The scoring table floats glass on air through a plywood deck. The deck needs bearers that also bring the air to its holes. Each bearer is in two halves that meet at the table's middle, which is the datum; design one half, 800 a year.

The table ends at 3,570. Cross beams support you at 0, 1,405 and 2,810, and the one at 1,405 has a 25 mm air outlet in its top, but on one side of the table only, so the air for both halves comes in there. The deck's 4 mm air holes start at 119 and follow every 238 up to 3,451. Its M5 screws, which only hold the wood flat, come at 238, 714, 1,130, 1,250, 1,666, 2,142, 2,618, 3,094 and 3,510. There's up to 50 mm of height. Deck and glass weigh 0.5 kPa over a strip 400 wide, and sag should stay under 0.5 mm.

A closed tube can be beam and duct at once, so no separate air pipes are needed. I chose 80 x 40 x 3 in S235, laid flat: 80 mm of width gives the plywood a broad seat that can be sealed.

Between beams 1,405 apart, 0.2 N/mm bends it by 0.28 mm. The free end, 750 beyond the last beam, sags by up to about 0.4 mm, tilt at the beam included.

It's sawn to 3,560, which leaves 10 mm at the table's end for a plug. The top has fifteen 6 mm air holes. They're 2 mm larger than those in the deck, so a panel can lie 1 mm off and still not cover one. A 25 mm hole in the underside meets the outlet at 1,405; in the other half the beam closes it, and the air arrives through the open joint at the middle. The hole has 1.3 times the area of the thirty 4 mm deck holes that it feeds.

Nine M5 threads take the deck's screws. In a 3 mm wall they have under four turns, enough to hold wood down.

The part in FreeCAD (millimetres):

```python
"""Joist."""

import FreeCAD as App
import Part
from FreeCAD import Vector

JOIST_TUBE = (80, 40, 3)
TABLE_L = 7140
PANEL_L = 2380
AIR_BEAM_X, AIR_PITCH, AIR_HOLE, FEED_HOLE = 1405, 238, 4, 25
AIR_X = [AIR_PITCH * (k - 4.5) for k in range(10)]
DECK_SCREWS_X = (-1130, -714, -238, 238, 714, 1130)
Z = Vector(0, 0, 1)


def holes(shape, d, mouths, along, depth):
    return shape.cut([Part.makeCylinder(d / 2, depth, mouth, along) for mouth in mouths])


def rounded_bar(w, h, radius, length):
    bar = Part.makeBox(length, w, h, Vector(-length / 2, -w / 2, -h / 2))
    return bar.makeFillet(radius, [e for e in bar.Edges if abs(e.BoundBox.Center.x) < 0.001 and e.BoundBox.XLength > length / 2])


def tube(section, length):
    """A hollow section along x, about the origin."""
    w, h, wall = section
    outer = rounded_bar(w, h, 2 * wall, length)
    return outer.cut(rounded_bar(w - 2 * wall, h - 2 * wall, wall, length))


def air_joist(length, panel_pitch, feed):
    """Half of a joist, drawn about its own middle: the table's middle is at x = -length / 2, and its end at +x. It is the duct under one row of air holes. Its short threads only hold the plywood flat."""
    spots = lambda pattern: [Vector(p + x - length / 2, 0, 20) for p in (0, panel_pitch) for x in pattern if p + x > 0]
    joist = tube(JOIST_TUBE, length)
    joist = holes(joist, AIR_HOLE + 2, spots(AIR_X), -Z, JOIST_TUBE[2])
    joist = holes(joist, 5, spots(DECK_SCREWS_X), -Z, JOIST_TUBE[2])
    return holes(joist, FEED_HOLE, [Vector(feed - length / 2, 0, -20)], Z, JOIST_TUBE[2])


result = air_joist(TABLE_L / 2 - 10, PANEL_L, AIR_BEAM_X)
Part.show(result)
```
